On each arm of a 1.2 kg quadcopter this piece closes the arm's underside and shields the foot of the motor; 4,000 are needed a year, for use outdoors. With x along the arm from the aircraft's centre and z = 0 at the arm's underside, the arm is 6 mm thick and 14 mm wide, flaring beyond x = 130 to radii of 13.5 mm about x = 157 and 11 mm about x = 164; a plate 19 mm wide ends at x = 50, and a cover 19 mm wide stands at z = 0 as far as x = 132, its tip overhanging to 139, with bosses for 2.2 mm screws at x = 72 and 120. Four M3 screws on a 19 mm circle about x = 157 clamp this piece, the arm and the motor together against 12 N of thrust; the motor's foot is 13.2 mm in radius, and its rotor turns above z = 15.

The piece must follow the arm, take screw clamping and stand knocks, so I mould it in PA6, which is tough. Nylon creeps under a tight screw. Each motor screw therefore gets a 4.6 mm hole for a pressed-in steel sleeve as long as the 2 mm seat, and the sleeve carries the preload.

The tray is 3 mm deep and hollowed from above to a 1.2 mm floor. The arm rests on four 9.2 mm bosses at the motor and on the end wall at the root. Solid 5.6 mm posts meet the cover's bosses, with screw slots 2.4 mm wide.

Round the motor a wall rises 10 mm, which leaves 5 mm under the rotor. It is 1.7 mm thick at its foot and stands 0.3 mm off the arm. It starts at x = 147, clear of the cover's tip, so the motor's wires can pass. Everything draws straight up or down, so the mould needs no slides.

PA6 grows by about 0.6% as it takes up water from ordinary air, and by about 1% in damp weather. Over the 106 mm from the motor's middle to the tray's root at x = 51.3 that is 0.6 to 1.1 mm. The root therefore stands 1.3 mm off the plate; with a gap of 0.3 mm the tray would jam against the plate and bow. The growth also carries the tray past the cover's screws, by up to 0.9 mm at x = 72, so their slots run 1 mm further towards the motor than a round hole would. The posts stand 0.5 mm nearer the motor than the cover's bosses, and so lie under them whether the tray is dry or damp.

Without drains the hollow would hold some 3 cm³ of the rain that runs in past the motor. It has a 6 mm hole through the floor at x = 157 and another at x = 57, both on the middle line; in a 4 mm hole, water as shallow as this can hang and stay.

The part in build123d (millimetres):

```python
"""Arm tray."""

import math
from build123d import *

MOTOR_RADIUS = 157                      # square X, 314 across the diagonal
DRAFT, FINE_DRAFT = 1, 0.6
TAPPING_HOLE = 2.4
ARM_FLARE = 130
COVER_SCREWS = (72, 120)
MOTOR_PCD = 19
POD = [(MOTOR_RADIUS, 0, 15.5), (MOTOR_RADIUS + 7, 0, 13)]
POD_WALL = 1.7
POD_H = 10
POD_START = 147
EAR_REACH, COVER_W = 50, 19
TRAY_T = 3
TRAY_GAP, SCREW_SLIDE = 1.3, 1          # damp nylon grows from the motor towards the plate: room at the root, extra length of the screw slots
DRAIN_XS, DRAIN_D = (57, MOTOR_RADIUS), 6
COVER_BOSS_D = 4.6
TRAY_FLOOR, MOTOR_SEAT = 1.2, (9.2, 6.2, 2)     # seat of a motor screw: boss, counterbore, thickness
LIMITER_D = 4.6                         # a steel sleeve in each seat takes the screw's preload, so that none passes through nylon
LOW = (Align.CENTER, Align.CENTER, Align.MIN)
sin, cos, tan = (lambda a, f=f: f(math.radians(a)) for f in (math.sin, math.cos, math.tan))


def polar(radius, angle):
    return radius * cos(angle), radius * sin(angle)


def post(plane, spots, diameter, length, draft=FINE_DRAFT):
    """Round posts that stand on a plane at the given spots; a negative length goes the other way, a negative draft widens."""
    far = diameter / 2 - abs(length) * tan(draft)
    with BuildPart() as posts:
        with Locations(plane):
            with Locations(*spots):
                turn = (0, 0, 0) if length > 0 else (180, 0, 0)
                if draft:
                    Cone(diameter / 2, far, abs(length), rotation=turn, align=LOW)
                else:
                    Cylinder(diameter / 2, abs(length), rotation=turn, align=LOW)
    return posts.part


MOTOR_SPOTS = [polar(MOTOR_PCD / 2, 45 + 90 * k) for k in range(4)]


def paddle(root, width, inset):
    """The plan of an arm or its tray: a strip from root that flares into the motor pod."""
    x, _, radius = POD[0]
    reach = math.hypot(x - ARM_FLARE, width / 2)
    flare = math.degrees(math.asin((radius - inset) / reach) - math.atan2(width / 2, x - ARM_FLARE))
    nose = math.degrees(math.acos((radius - POD[1][2]) / (POD[1][0] - x)))
    on = lambda k, angle: Vector(POD[k][0], 0) + polar(POD[k][2] - inset, angle)
    with BuildSketch() as plan:
        with BuildLine():
            Polyline((root, 0), (root, width / 2), (ARM_FLARE, width / 2), on(0, 90 + flare))
            ThreePointArc(on(0, 90 + flare), on(0, 90), on(0, nose))
            Line(on(0, nose), on(1, nose))
            ThreePointArc(on(1, nose), on(1, nose / 2), on(1, 0))
            mirror(about=Plane.XZ)
        make_face()
        fillet([v for v in plan.vertices() if abs(v.X - ARM_FLARE) < 0.01], 20)
    return plan.face()


boss, counterbore, seat = MOTOR_SEAT
motor_spots, cover_spots = [(MOTOR_RADIUS + x, y) for x, y in MOTOR_SPOTS], [(r + SCREW_SLIDE / 2, 0) for r in COVER_SCREWS]
with BuildPart() as tray:
    extrude(paddle(EAR_REACH + TRAY_GAP, COVER_W, 0), amount=-TRAY_T, dir=(0, 0, 1))
    fillet([e for e in tray.faces().sort_by(Axis.Z)[0].edges() if e.center().X > EAR_REACH + TRAY_GAP + 1], 1.2)
    with BuildSketch():
        add(paddle(EAR_REACH + TRAY_GAP + POD_WALL, COVER_W - 2 * POD_WALL, POD_WALL))
        for spots, diameter in ((motor_spots, boss), (cover_spots, COVER_BOSS_D + 1)):
            with Locations(*spots):
                Circle(diameter / 2, mode=Mode.SUBTRACT)
    extrude(amount=TRAY_FLOOR - TRAY_T, dir=(0, 0, 1), mode=Mode.SUBTRACT)
    with BuildPart():       # the pod's wall round the motor
        lean = POD_H * tan(DRAFT)
        for foot, rim, mode in ((0, lean, Mode.ADD), (POD_WALL, POD_WALL - lean, Mode.SUBTRACT)):
            loft([Pos(0, 0, z) * paddle(EAR_REACH, COVER_W - 2 * inset, inset) for z, inset in ((0, foot), (POD_H, rim))], ruled=True, mode=mode)
        split(bisect_by=Plane((POD_START, 0, 0), z_dir=(cos(3), 0, -sin(3))))
    add(post(Plane.XY.offset(-seat), motor_spots, counterbore, -TRAY_T, 0), mode=Mode.SUBTRACT)
    with Locations(*motor_spots):
        Hole(LIMITER_D / 2)
    with BuildSketch():
        with Locations(*cover_spots):
            SlotOverall(TAPPING_HOLE + SCREW_SLIDE, TAPPING_HOLE)
    extrude(amount=-TRAY_T, dir=(0, 0, 1), mode=Mode.SUBTRACT)
    with Locations(*((x, 0) for x in DRAIN_XS)):
        Hole(DRAIN_D / 2)

result = tray.part
```
